A robot's elastic band gun turns on top of a 24 mm square mast, and this piece joins the mast to the turret servo's 20 mm square output plate, on one common axis. Both joints use the robot's clip, a 17 mm square plate 2.8 mm high, with 45 degree flanks 1.6 mm high and a 10 mm recess 0.6 mm deep, in a 3 mm deep channel: the mast offers a channel on its top face, z = 0, and the servo brings a plate that slides in from the front. The barrel's underside passes 13.6 mm above this piece's top and must clear, by 15 mm, servo leads that arch about 13 mm above z = 0; the gun bends the joint with up to 0.40 N m, a jammed turret twists it with 1.9 N m, and 40 pieces a year are enough.

Height is the first choice. The leads reach 13 mm and want 15 mm of air, and the barrel runs 13.6 mm above the piece, so the piece must be at least 14.4 mm tall. I make it 16 mm, which leaves about 16 mm over the leads.

The lower end carries a plate for the mast, the upper end a channel that is open to the front. A tongue in its floor clicks into the servo's plate.

The head is 24 mm square and 10 mm deep. Channel and tongue slot take 5.5 mm of that, and 4.5 mm of the head remains beneath them. A 19 mm neck, 6 mm high, leads down to the plate.

It is printed in ABS on its side. The heavy barrel points forward, and its bending then runs along the layers, as does the flexing of the tongue. Printed upright, the same bending would pull the layers apart at the neck.

The part in CadQuery (millimetres):

```python
"""Turret bracket."""

import math
import cadquery as cq

PLAY = 0.2  # between printed faces that slide together
CLIP_H = 3  # depth of a socket
PLATE = 17
PLATE_EDGE, PLATE_CORNER = 1.2, 1  # its corners are chamfered, to find the socket
UNDERCUT = 1.6  # the 45 degree flank
NECK = PLATE - 2 * UNDERCUT
LIP_LAND = 0.4  # a socket's lips end blunt
SOCKET_HALF = PLATE / 2 + PLAY
SOCKET_FLARE = 2.2  # of each lip, at the mouth
PAD_AT, PAD_L, PAD_RAMP = 5.5, 3, 1.2
DIMPLE_D, DIMPLE_H, DIMPLE_SLOPE = 10, 0.6, 30  # the round recess in each plate
TONGUE_W, TONGUE_ROOT_T, TONGUE_TIP_T, TONGUE_GAP, TONGUE_ROOM = 7, 2, 1, 1.2, 2.5
KNOB_D, KNOB_PRESS = 1, 0.25  # it is drawn free, and is pressed back so far by the seated plate
CUBE = 24
BLOCK_R = 2
BRACKET_H, BRACKET_HEAD, BRACKET_NECK = 16, 10, 19


def block(x, y, z):
    """A box between the given pairs of coordinates."""
    (x0, x1), (y0, y1), (z0, z1) = sorted(x), sorted(y), sorted(z)
    return cq.Workplane(origin=(x0, y0, z0)).box(x1 - x0, y1 - y0, z1 - z0, centered=False)


def slope_run(height):
    return height / math.tan(math.radians(DIMPLE_SLOPE))


def clip_plate():
    """The male clip, standing on z = 0."""
    top = UNDERCUT + PLATE_EDGE
    flank = (
        cq.Workplane()
        .rect(NECK, NECK)
        .workplane(offset=UNDERCUT)
        .rect(PLATE, PLATE)
        .loft(ruled=True)
    )
    edge = cq.Workplane(origin=(0, 0, UNDERCUT)).rect(PLATE, PLATE).extrude(PLATE_EDGE)
    outline = (
        cq.Workplane()
        .rect(PLATE + 2, PLATE + 2)
        .extrude(top)
        .edges("|Z")
        .chamfer(PLATE_CORNER + 2)
    )
    dimple = cq.Solid.makeCone(
        DIMPLE_D / 2 - slope_run(DIMPLE_H), DIMPLE_D / 2, DIMPLE_H, cq.Vector(0, 0, top - DIMPLE_H)
    )
    return flank.union(edge).intersect(outline).cut(cq.Workplane(obj=dimple))


def clip_channel(mouth, end):
    """The room of a female clip under z = 0; the plate slides in from the face at x = mouth."""
    lip = NECK / 2 + PLAY + LIP_LAND
    room = (
        cq.Workplane("YZ")
        .workplane(offset=-end)
        .polyline([
            (0, -CLIP_H), (SOCKET_HALF, -CLIP_H), (SOCKET_HALF, -UNDERCUT),
            (lip, -LIP_LAND), (lip, 0), (0, 0),
        ])
        .close()
        .extrude(end + mouth + 1)
    )
    crest, foot = lip - PLAY, lip + PLAY
    for x in (-PAD_AT, PAD_AT):
        outline = cq.Wire.makePolygon(
            [
                cq.Vector(x - PAD_L / 2, crest, -LIP_LAND),
                cq.Vector(x + PAD_L / 2, crest, -LIP_LAND),
                cq.Vector(x + PAD_L / 2 + 2 * PAD_RAMP, foot, -LIP_LAND),
                cq.Vector(x - PAD_L / 2 - 2 * PAD_RAMP, foot, -LIP_LAND),
            ],
            close=True,
        )
        pad = cq.Solid.extrudeLinear(outline, [], cq.Vector(0, UNDERCUT, -UNDERCUT))
        room = room.cut(cq.Workplane(obj=pad))
    flare = (
        cq.Workplane()
        .polyline([
            (mouth - SOCKET_FLARE - 1, 0), (mouth - SOCKET_FLARE - 1, lip - 1),
            (mouth, lip + SOCKET_FLARE), (mouth + 1, lip + SOCKET_FLARE), (mouth + 1, 0),
        ])
        .close()
        .extrude(-CLIP_H)
    )
    return room.union(flare).mirror("XZ", union=True)


def clip_socket(mouth=CUBE / 2, end=PLATE / 2):
    """A channel with a tongue in its floor. The tongue's root lies toward the mouth."""
    knob_h = CLIP_H - UNDERCUT - PLATE_EDGE + DIMPLE_H + KNOB_PRESS
    knob_r = KNOB_D / 2 + slope_run(knob_h)
    knob_x = slope_run(DIMPLE_H) + KNOB_D / 2 - DIMPLE_D / 2
    root, tip, half = PLATE / 2 - knob_x, -knob_r - PLAY, TONGUE_W / 2
    tongue = (
        cq.Workplane("XZ")
        .polyline([
            (tip, 0), (tip, -TONGUE_TIP_T), (0, -TONGUE_TIP_T), (root, -TONGUE_ROOT_T), (root, 0),
        ])
        .close()
        .extrude(half, both=True)
    )
    slot = block(  # from the knob, on the floor
        (tip - TONGUE_GAP, root), (-half - TONGUE_GAP, half + TONGUE_GAP), (-TONGUE_ROOM, TONGUE_TIP_T)
    ).cut(tongue)
    knob = cq.Workplane(obj=cq.Solid.makeCone(knob_r, KNOB_D / 2, knob_h))
    at = (knob_x, 0, -CLIP_H)
    return clip_channel(mouth, end).union(slot.translate(at)).cut(knob.translate(at))


neck = (
    cq.Workplane()
    .rect(BRACKET_NECK, BRACKET_NECK)
    .extrude(BRACKET_H - BRACKET_HEAD)
    .edges("|Z")
    .fillet(BLOCK_R)
)
head = (
    cq.Workplane(origin=(0, 0, BRACKET_H))
    .rect(CUBE, CUBE)
    .extrude(-BRACKET_HEAD)
    .edges("|Z")
    .fillet(BLOCK_R)
)
bracket = (
    neck.union(head)
    .union(clip_plate().rotate((0, 0, 0), (1, 0, 0), 180))
    .cut(clip_socket().rotate((0, 0, 0), (0, 0, 1), 180).translate((0, 0, BRACKET_H)))
)

result = bracket
```
